Three of these hold a spring brake's fixed plate at the right distance from its magnet, so 15,000 a year. Heights are from the magnet's pole face.

- Pole face: a seat 4.0 mm across and 2 mm deep, with an M2.5 thread below it, at three places on a 47 mm circle.
- Stack between pole face and fixed plate: armature 2.4 mm, friction disc 5.0 mm, and an air gap of 0.15 mm when the brake is applied.
- An M2.5 screw passes through the fixed plate and your part into the thread, and clamps all three.
- The armature slides along your part in slots 5.7 mm wide, and pushes sideways on it with up to 42 N if one spacer takes it all.

The springs push the plate away with 134 N. Dry, indoors.

The air gap sets the length: 2.4 + 5.0 + 0.15 = 7.55 mm from shoulder to far end. So the far end is faced from the shoulder, and both are turned in free-cutting steel.

A spigot 3.95 mm across locates the piece in its seat. It is 1.5 mm long in a 2 mm seat, so the shoulder always lands on the pole face before the spigot can touch bottom. The 2.7 mm bore clears the M2.5 screw and still leaves a 0.6 mm wall round the spigot.

The body is 5.5 mm across. That gives the armature 0.2 mm of play in its slots, enough to slide freely while the spacer stops it from turning. The side push is taken by a 1.4 mm wall with the screw clamped through it.

CAD program (CadQuery, mm):

```python
"""Brake spacer. Its spigot stands in the pole face, and its length from the shoulder sets the air gap."""

import cadquery as cq

BRAKE_GAP = 0.15
DISC_T = 5
ARMATURE_T = 2.4
GUIDE_D = 5.5
GUIDE_BORE = 2.7
GUIDE_SEAT = 4
GUIDE_SPIGOT = 1.5
GUIDE_L = BRAKE_GAP + ARMATURE_T + DISC_T

spacer = (
    cq.Workplane("XY")
    .circle(GUIDE_D / 2)
    .extrude(GUIDE_L)
    .union(cq.Workplane("XY").circle((GUIDE_SEAT - 0.05) / 2).extrude(-GUIDE_SPIGOT))
    .faces("<Z or >Z")
    .edges()
    .chamfer(0.3)
    .faces(">Z")
    .workplane()
    .hole(GUIDE_BORE)
)

result = spacer
```
